Two trailing arms carry the rear wheels of a delivery robot that weighs 80 kg with its load. Both swing on this one part, which crosses the chassis.

Measured from the robot's centreline, the same on both sides:

- Chassis walls, 3 mm sheet, with outer faces at 170 mm and 20 mm holes.
- A tube round this part, 24 mm outside and 21 mm inside, holds the walls apart against the end caps' pull. Outside each wall, a washer and a thin shield fill the gap to the bearings.
- A pair of taper roller bearings in each arm, 20 mm bore, between 171 and 205 mm.
- An end cap clamps each pair. Its 20 mm spigot reaches in to 202.3 mm and must not touch this part. An M8 x 25 countersunk screw pulls it from outside, with its head face at 207.8 mm.
- Worst load: a kerb scrape bends the part with about 145 N m at a wall.
- The arms swing 9°; road spray reaches the gap between wall and arm.
- Needed: 100 a year.

A stub bolted to each wall would put the whole 145 N m into a screwed joint on 3 mm sheet. A single bar through both walls turns it into a pair of small forces instead: 145 N m over 0.34 m is about 430 N a wall.

The bearings set the diameter at 20 mm. The bar's section modulus is 785 mm³, so the stress is 145,000 / 785 = 185 MPa. Plain steel of 235 MPa would leave little for a harder knock. I take quenched and tempered 42CrMo4, which yields at about 750 in a bar this thin.

The bar is bought bright, faced, tapped and ground to 19.98 mm, so that the bearings slide on. It is 403.6 mm long. Each end stops 0.5 mm short of the cap's spigot, which makes sure that the cap clamps the bearings and not the shaft. M8 threads 26 mm deep take the cap screws, and 1 mm chamfers lead the bearings on. Blackening does not build up on the fit, but it keeps rust off only while it holds oil or grease. Against the road spray, the bar is greased all over when it is fitted.

The model, in build123d:

```python
"""Pivot shaft. Runs through both walls of the pan, so that a wheel's tilting moment loads no screwed joint."""

from build123d import *

PITCH = {3: 0.5, 4: 0.7, 5: 0.8, 6: 1, 8: 1.25}
ARM_X = 188
ARM_T = 28
PIVOT_D = 20
CUP_W = 12
CONE_W = 15
SHIELD_T = 0.3
PIVOT_SPIGOT = 3
BAR_TAP = 26
UP = (0, 0, 1)
DOWN = (0, 0, -1)
SIDES = (1, -1)


def at(point, way=UP, x=None):
    return Location(Plane(origin=point, x_dir=x, z_dir=way))


def outline(*points, blend=fillet):
    """A closed outline; a third number is that corner's radius, or its chamfer."""
    with BuildSketch() as sketch:
        Polygon(*[p[:2] for p in points])
        for p in points:
            if len(p) > 2:
                blend(sketch.vertices().sort_by_distance((*p[:2], 0))[0], p[2])
    face = sketch.face()
    return face if face.normal_at().Z > 0 else -face


def turned(*points):
    """A lathe profile of (radius, z); a third number chamfers that corner."""
    return outline(*points, blend=chamfer)


def tapped(d, depth):
    """A blind thread down from z = 0, with its core drilled three pitches deeper."""
    down = Plane((0, 0, 0), z_dir=DOWN)
    return Solid.make_cylinder(d / 2, depth, down).fuse(Solid.make_cylinder((d - PITCH[d]) / 2, depth + 3 * PITCH[d], down))


CONE_X = ARM_T / 2 + CONE_W - CUP_W  # the cones' back faces, from the arm's middle
PIVOT_END = ARM_X + CONE_X + SHIELD_T
PIVOT_SHAFT_END = PIVOT_END - PIVOT_SPIGOT - 0.5

r = PIVOT_D / 2 - 0.01
with BuildPart() as shaft:
    with BuildSketch(Plane.XZ):
        add(turned((0, -PIVOT_SHAFT_END), (r, -PIVOT_SHAFT_END, 1), (r, PIVOT_SHAFT_END, 1), (0, PIVOT_SHAFT_END)))
    revolve(axis=Axis.Z)
    with Locations(*[at((0, 0, s * PIVOT_SHAFT_END), (0, 0, s)) for s in SIDES]):
        add(tapped(8, BAR_TAP), mode=Mode.SUBTRACT)

result = shaft.part
```
